A gas spring raises a rover's camera mast, a 20 mm square tube. The spring's upper ball stud needs a bracket on the flat rear face of that tube. The tube has M6 bolts through its centre line, 20 mm apart. The stud has an M6 thread with a nut and must stand level with the middle between the bolts, 23 mm to the side of the tube's centre line, so that the spring clears the tube. The ball's centre is 9 mm off the bracket's face. The spring pushes almost along the mast with 250 N, rising to about 310 N when the mast is folded. Only one is made each year, for dry outdoor use.

All three fixings lie in one plane, so a flat tab does it: 50 x 38 mm, laser-cut from 3 mm 6061-T6 and tumbled, with no bends. One edge is flush with the side of the tube and the other reaches 17 mm past the stud.

The three holes are 6.6 mm. The offset push turns the tab on its bolts: 310 N × 23 mm over a 20 mm spacing is about 360 N on each, or 390 N together with the direct push, easy for M6.

The ball stands off the face, so the spring also twists the free part of the tab. From the tab's middle the lever is 10.5 mm, which gives 3.3 N m. For a strip 38 mm wide and 3 mm thick that is about 29 MPa in shear. At 2 mm it would be about 61 MPa and over three times as springy, which is why I stay at 3.

The part in CadQuery (millimetres):

```python
"""Strut tab. x runs from the tube's centre line and y up the mast from its hinge, so the middle between the bolts is at y = 408."""

import cadquery as cq

CLEAR = {3: 3.4, 4: 4.5, 5: 5.5, 6: 6.6, 8: 9}
MAST = 20
TAB_W, TAB_H, TAB_T, TAB_Z, TAB_BOLTS, STRUT_OUT = 50, 38, 3, 408, (398, 418), 23


result = (
    cq.Workplane("XY")
    .center(MAST / 2 - TAB_W / 2, TAB_Z)
    .rect(TAB_W, TAB_H)
    .extrude(TAB_T)
    .edges("|Z")
    .fillet(1)
    .cut(
        cq.Workplane("XY")
        .pushPoints([(0, z) for z in TAB_BOLTS] + [(-STRUT_OUT, TAB_Z)])
        .circle(CLEAR[6] / 2)
        .extrude(TAB_T)
    )
)
```
